- Top of a countertop toaster, and the front above its bread entry. 1,500 a year.
- Datum: x from the belt's middle, y from the back (negative forward), z from the counter.
- Side panels: outer faces at x -264 and 182, top at z 456.
- Front: two column faces lie 1 mm behind a plane that leans back 15° through y -437, z 457. Their inner edges are at x ±138.5.
- The entry between them is 240 mm wide and must stay open below z 366.
- The inner roof's front lip hangs to z 368 between x ±121, and to z 357 beyond, at y -447.5 to -446.
- Rear panel: its 1 mm sheet slopes forward 30° from y 0, z 303. Three 5 mm holes, 11 mm down the slope from z 457, at x -220, -41 and 138.
- Comes off for service. Warm, greasy, wiped daily.

The cover must sit firmly yet come off for service, so it hooks at the front and is screwed only at the back. It is one piece of 1 mm brushed 304 stainless, laser-cut and folded on the brake.

The header, 292 mm wide, overlaps each column by 7.5 mm. Its lower edge, over the entry, turns inward as a level 20 mm lip that passes under the roof's lip with 1 mm to spare. This holds the front down without a screw in sight, and over the entry the cook's hand meets a fold instead of a cut edge. But at each end of the lip the header runs on 3 mm below the fold, where plain cut corners would be sharp. So the 1.5 mm bend relief at each end of the lip is cut on down through the header's edge, or a sharp nib would stay beside the entry. These four corners, the front rim's two outer ones and the side rims' four lower ones are rounded by 3 mm, and the edges are deburred.

At the back, a 19 mm flange follows the 30° slope under the rear panel and takes three clinch nuts in 5.4 mm holes. Their centres lie 7.1 mm from its edge, where M4 clinch nuts ask for 6.9 mm; an 18 mm flange would leave 6.1 mm, 0.8 mm too little. Rims 12 mm deep close over the side panels and the columns' tops, so wiped-off water runs down outside these joints. The rear joint is not covered: the panel lies outside the flange with its upper edge open upward, so water wiped backwards could seep in between them. A self-adhesive silicone foam strip, 6 mm wide and 1 mm thick, therefore runs along the flange above the nuts. If panel and flange touched, it would have no room, so the flange lies 0.5 mm under the panel, which squeezes the strip to half its thickness. The model below has this room, but not the strip itself.

CAD program (OpenSCAD, mm):

```openscad
// Cover.

$fn = 96;
eps = 0.01;

SKIN = 1;
SIDES = [-1, 1];
OUTER = [-265, 183];
HEIGHT = 457;
TOP_DEPTH = 437;
LEAN = 15;
CHAMFER = 30;  // the rear slope's angle
KNEE = 303;    // the height where the rear slope begins
RIM = 12;
FLANGE = 19;
CORNER = 3;    // the radius of corners that hands meet
SEAL = 0.5;    // room for the squeezed foam strip between flange and rear panel
OPENING = 120;
HEADER = 146;
HEADER_DROP = 94;
CLINCH_HOLE = 5.4;
CHAMFER_LENGTH = (HEIGHT - KNEE) / cos(CHAMFER);

// [y, z] on the rear chamfer, or inset under it
function back(z, inset = 0) = [(KNEE - z) * tan(CHAMFER) - inset / cos(CHAMFER), z];

COVER_SCREWS = [for (x = [-220, -41, 138]) [-x, CHAMFER_LENGTH - 11]];

left = OUTER[0];
right = OUTER[1];
rear = back(HEIGHT, SKIN + SEAL);
rim_ends = [4 - TOP_DEPTH, rear[0] - 3];

function outer(s) = s < 0 ? left : right;
function fold_root(t, angle) = 2 * t * tan(angle / 2) + t / 2;

// Bent strip: root runs along x to the origin, where leg turns off by angle; the inside radius is t.
module strip(root, leg, angle, t, length) {
    setback = 2 * t * tan(angle / 2);
    c = cos(angle);
    s = sin(angle);
    steps = 24;
    linear_extrude(length)
        polygon(concat(
            [[-root, 0]],
            [for (i = [0 : steps]) let (a = angle * i / steps)
                [-setback + 2 * t * sin(a), 2 * t - 2 * t * cos(a)]],
            [[leg * c, leg * s], [leg * c - t * s, leg * s + t * c]],
            [for (i = [steps : -1 : 0]) let (a = angle * i / steps)
                [-setback + t * sin(a), 2 * t - t * cos(a)]],
            [[-root, t]]
        ));
}

// Folded edge along z, which faces out along x and turns toward y.
module flange(length, t, leg, angle = 90) {
    strip(fold_root(t, angle) + eps, leg, angle, t, length);
}

// Room for a flange: a relief at each end, and 4 past the fold.
module gap(length, t, angle = 90, relief = 1.5) {
    root = fold_root(t, angle);
    translate([-root, -eps, -relief])
        cube([root + 4, t + 2 * eps, length + 2 * relief]);
}

// Frames of the leaning front and of the rear chamfer, with z outward
module on_front() {
    translate([0, -TOP_DEPTH, HEIGHT]) rotate([90 - LEAN, 0, 0]) children();
}

module on_back() {
    translate([0, 0, KNEE]) rotate([90 - CHAMFER, 0, 180]) children();
}

// Places of the folded edges
module at_hook() {
    on_front() translate([-OPENING, -HEADER_DROP, 0]) rotate([-90, 0, -90]) children();
}

module at_rear() {
    translate([right - 4, rear[0], rear[1]]) rotate([-90, 0, 90]) children();
}

module at_side(s) {
    translate([outer(s), rim_ends[0], HEIGHT])
        mirror([s < 0 ? 1 : 0, 0, 0])
            rotate([-90, 0, 0]) children();
}

// Cutter that rounds a lower corner of a sheet, which extends toward side and up.
module corner(side) {
    mirror([side < 0 ? 1 : 0, 0, 0])
        linear_extrude(4 * SKIN, center = true)
            difference() {
                translate([-eps, -eps]) square(CORNER + eps);
                translate([CORNER, CORNER]) circle(CORNER);
            }
}

module columns() {
    for (s = SIDES)
        translate([s * (HEADER + 100), -RIM - 50, 0])
            linear_extrude(4 * SKIN, center = true)
                offset(4) offset(delta = -4) square([200, 100], center = true);
}

module cover() {
    hook_length = 2 * OPENING;
    rear_length = right - left - 8;
    side_length = rim_ends[1] - rim_ends[0];

    difference() {
        union() {
            difference() {
                // the top, bent down into the front
                translate([left, -TOP_DEPTH, HEIGHT])
                    rotate([-90, 0, -90])
                        strip(TOP_DEPTH + rear[0], HEADER_DROP + 3, 90 - LEAN, SKIN, right - left);

                // a rim over each column, and the header between them
                on_front() columns();

                at_hook() gap(hook_length, SKIN, angle = 90 + LEAN);
                at_rear() gap(rear_length, SKIN, angle = 90 - CHAMFER, relief = 4 + eps);
                for (s = SIDES) at_side(s) gap(side_length, SKIN);
            }

            at_hook() flange(hook_length, SKIN, 20, angle = 90 + LEAN);  // hooks under the roof's lip
            at_rear() flange(rear_length, SKIN, FLANGE, angle = 90 - CHAMFER);
            for (s = SIDES) at_side(s) flange(side_length, SKIN, RIM);
        }

        // round the corners of the header and the front rim, then those of the side rims
        on_front()
            for (s = SIDES) {
                translate([s * (OPENING + 1.5), -HEADER_DROP - 3, 0]) corner(s);
                translate([s * HEADER, -HEADER_DROP - 3, 0]) corner(-s);
                translate([outer(s), -RIM, 0]) corner(-s);
            }
        for (s = SIDES, i = [0, 1])
            translate([outer(s), rim_ends[i], HEIGHT - RIM])
                rotate([90, 0, 90])
                    corner(i == 0 ? 1 : -1);

        on_back()
            for (p = COVER_SCREWS)
                translate(p) cylinder(h = 7, d = CLINCH_HOLE, center = true);
    }
}

cover();
```
